- Carries 866 A from the innermost turn of a transformer's foil winding up to a fuse.
- Datum: the coil's axis and its lower end. The coil is 360 high.
- The foil, 350 high, lies flat 134 from the axis where this part is joined to it. An insulating cylinder of radius 125 stands inside.
- The coil's outside lies flat at 162.
- A steel beam crosses above, from height 420 to 580, and reaches out to 134.
- A support insulator with an M10 thread has its face at 162, height 492.
- The fuse has an M12 thread, and its face is at 162, height 783.
- Winding insulation is class F, 155 C; cooling air rises past the coil.
- 600 pieces a year.

Between foil and cylinder there are 9 mm. An 8 mm thick copper bar uses them and leaves 1 mm. At 50 mm wide it carries 866 / 400 = 2.2 A/mm2, and 2.8 beside the insulator's hole.

The bar starts 10 mm above the coil's lower end and is brazed along the foil, so current enters over nearly its whole height. Above the coil it steps outward by 36 mm, through the gap under the steel beam. The step's underside is 20 mm above the coil and its top 32 mm below the beam. From there the bar rises with its inner face at 162 mm, flat against insulator and fuse.

Both bends have an inside radius of 8 mm, one thickness, which soft copper takes without cracking. Holes are 11 mm for M10 and 13.5 mm for M12.

Flat bar is sawn, bent, then drilled, so the holes don't depend on the bends.

CAD program (build123d, mm):

```python
"""Inner phase lead."""

from build123d import *

SKID_H = 90
DECK_T = 2
FLOOR_Z = SKID_H + DECK_T
TUBE = 40
BED_Z = FLOOR_Z + TUBE
PACKETS = ((170, 60), (150, 99), (120, 135), (80, 162))  # strip width, stack
LIMB_W = PACKETS[0][0]
FOOT_T = 15
PAD_T = 3
BEAM_H = 160
BEAM_Z = BED_Z + FOOT_T
YOKE_RISE = PAD_T + LIMB_W / 2  # middle of a yoke from its beam's outer flange
BLOCK_H = 60
COIL_H = 360
COIL_Z = BEAM_Z + BEAM_H + BLOCK_H
BEAM_TOP = COIL_Z + COIL_H + BLOCK_H + BEAM_H
YOKE_ZS = (BEAM_Z + YOKE_RISE, BEAM_TOP - YOKE_RISE)
INNER_PACK_R, OUTER_PACK_R = (137, 146), (156, 165)  # the secondary, inside and outside its duct
FLAT = 3
LEAD_W, LEAD_T, LEAD_CLEAR, LEAD_INSET = 50, 8, 24, 10
LEAD_X = OUTER_PACK_R[1] - FLAT  # inner face of the rising leads
PLUS_Z = 1150
CLEAR = {3: 3.4, 4: 4.5, 5: 5.5, 6: 6.6, 8: 9, 10: 11, 12: 13.5, 16: 17.5}
X, Y, Z = Vector(1, 0, 0), Vector(0, 1, 0), Vector(0, 0, 1)
UP = (Align.CENTER, Align.CENTER, Align.MIN)
CUT = Mode.SUBTRACT


def at(point, way=Z, across=None):
    """A place whose z points along way and whose x along across."""
    return Location(Plane(point, x_dir=across or (Y if abs(way.X) > 0.5 else X), z_dir=way))


def drill(d, points, way, depth, mode=CUT):
    with Locations(*[at(point, way) for point in points]):
        Cylinder(d / 2, depth, align=UP, mode=mode)


def bent_strip(plane, path, width, t):
    """Strip bent along the middle line path, with an inside radius of one thickness."""
    with BuildSketch(plane) as edge_on:
        with BuildLine():
            FilletPolyline(*path, radius=1.5 * t)
        trace(line_width=t)
    extrude(edge_on.sketch, amount=width / 2, both=True)


LEAD_TOP = PLUS_Z - COIL_Z + LEAD_W / 2
LEAD_XS = (INNER_PACK_R[0] - FLAT - LEAD_T / 2, LEAD_X + LEAD_T / 2)  # at the start and the finish of a foil


def phase_holes():
    drill(CLEAR[10], [(LEAD_X, 0, YOKE_ZS[1] - COIL_Z)], X, LEAD_T)
    drill(CLEAR[12], [(LEAD_X, 0, PLUS_Z - COIL_Z)], X, LEAD_T)


INNER_PHASE_PATH = [(LEAD_XS[0], LEAD_INSET), *((x, COIL_H + LEAD_CLEAR) for x in LEAD_XS), (LEAD_XS[1], LEAD_TOP)]

with BuildPart() as lead:
    bent_strip(Plane.XZ, INNER_PHASE_PATH, LEAD_W, LEAD_T)
    phase_holes()

result = lead.part
```
